- Turns the drive of a toy quadcopter's lying motor up to its vertical rotor shaft, at 4.6 : 1. Four per aircraft, 200,000 a year.
- Datum: rotor axis; heights from the aircraft's floor.
- Pinion: PA6, 10 teeth, module 0.3, 20°, profile shift 0.4, tip radius 1.88 mm; axis at z 27.2 mm. Its full teeth lie 6.0 to 8.5 mm from the rotor axis.
- Shaft: knurled seat 1.5 mm across, z 21.9 to 25.38, with a shoulder at the top; the gear is pressed on from below.
- Lower bush: flange 4 mm across, face at z 25.4. The gear runs against it and carries 0.5 N of lift.
- Room: radius 8 mm, floor at z 20.3; the shaft can drop 0.15 mm.
- Torque at the rotor: 3.0 mN m in hover, 5.6 at peak; up to 9,000 rpm, no later greasing.

Acetal runs well dry against a PA6 pinion and a bronze face, and moulding gives 46 fine teeth at no extra cost per piece. The teeth lie between radii of 6.8 and 7.6 mm, inside the pinion's full width. At each radius they have the rack form that suits the pinion there, with 0.14 mm of backlash. At peak a tooth carries 5.6 / 7.2 = 0.8 N, which gives about 7 MPa at its root.

The 4 mm hub goes up to the shaft's shoulder and bears on the bush. Its bore is 1.48 mm, so the press fit stretches it by 1.3 %, and the knurl takes the torque. The hub is closed below and gated there, on the axis: the melt spreads evenly, and no weld line crosses the stretched ring. The disc is 1 mm thick, with five 2.8 mm holes to save weight. Teeth, holes and bore are all formed by the same mould half, which keeps them true to each other.

CAD program (CadQuery, mm):

```python
"""Crown gear. Its hub is closed below and gated there, so that it has no weld line; the press fit stretches it by 1.3 %, and the knurl carries the torque."""

import math
import cadquery as cq

WALL = 1.0
TOWER_BOTTOM = 25.9
MOTOR_Z = 27.2
MODULE, PINION_TEETH, CROWN_TEETH, PRESSURE, SHIFT, BACKLASH = 0.3, 10, 46, 20, 0.4, 0.14
CROWN_INNER, CROWN_OUTER, CROWN_TIP, CROWN_ROOT = 6.8, 7.6, 1.36, 2.04  # radii, and depths under the motor's axis
FLANGE_THICK = 0.5
SHAFT_BOTTOM = 21.9
GEAR_SEAT_D, GEAR_GRIP, GEAR_BOTTOM = 1.5, 0.02, 20.7  # the seat is knurled, and the gear is pressed up to its shoulder
GEAR_SEAT_TOP = TOWER_BOTTOM - FLANGE_THICK - 0.02  # as in flight: the thrust lifts the gear's hub on to the lower bush
tan = lambda degrees: math.tan(math.radians(degrees))
both_sides = lambda half: [*half, *((-x, y) for x, y in reversed(half))]


def turned(points):
    """A half section (r, z) revolved about z."""
    return cq.Workplane("XZ").polyline(points).close().revolve(360, (0, 0, 0), (0, 1, 0))


BASE_R = MODULE * PINION_TEETH / 2 * math.cos(math.radians(PRESSURE))


def tooth_half_angle(r):
    """Half of the angle that a pinion tooth fills at radius r, in radians."""
    involute = lambda a: math.tan(a) - a
    return (math.pi / 2 + 2 * SHIFT * tan(PRESSURE)) / PINION_TEETH + involute(math.radians(PRESSURE)) - involute(math.acos(min(BASE_R / r, 1)))


def crown_tooth_section(radius):
    """At each radius the crown's tooth is the rack tooth that runs with the pinion."""
    pitch_r = radius * PINION_TEETH / CROWN_TEETH
    lean = math.tan(math.acos(BASE_R / pitch_r))
    thick = 2 * math.pi * radius / CROWN_TEETH - 2 * pitch_r * tooth_half_angle(pitch_r) - BACKLASH
    half = [(thick / 2 + (depth - pitch_r) * lean, MOTOR_Z - depth) for depth in (CROWN_ROOT + 0.05, CROWN_TIP)]
    return cq.Wire.makePolygon([cq.Vector(radius, y, z) for y, z in both_sides(half)], close=True)


CROWN_DISC = MOTOR_Z - CROWN_ROOT - WALL

top, floor = GEAR_SEAT_TOP, SHAFT_BOTTOM - 0.3
bore, face = (GEAR_SEAT_D - GEAR_GRIP) / 2, MOTOR_Z - CROWN_ROOT
gear = turned([(0, GEAR_BOTTOM), (1.9, GEAR_BOTTOM), (2, CROWN_DISC), (CROWN_OUTER + 0.05, CROWN_DISC), (CROWN_OUTER + 0.05, face),
               (2, face), (2, top), (bore + 0.08, top), (bore, top - 0.3), (bore, floor), (0, floor)])
tooth = cq.Solid.makeLoft([crown_tooth_section(r) for r in (CROWN_INNER, CROWN_OUTER)], True)
teeth = (
    cq.Workplane("XY")
    .polarArray(0, 180 / CROWN_TEETH, 360, CROWN_TEETH)
    .eachpoint(lambda loc: tooth.moved(loc))
)
holes = (
    cq.Workplane("XY", origin=(0, 0, CROWN_DISC))
    .polarArray(4.2, 0, 360, 5)
    .circle(1.4)
    .extrude(WALL)
)

result = gear.union(teeth).cut(holes)
```
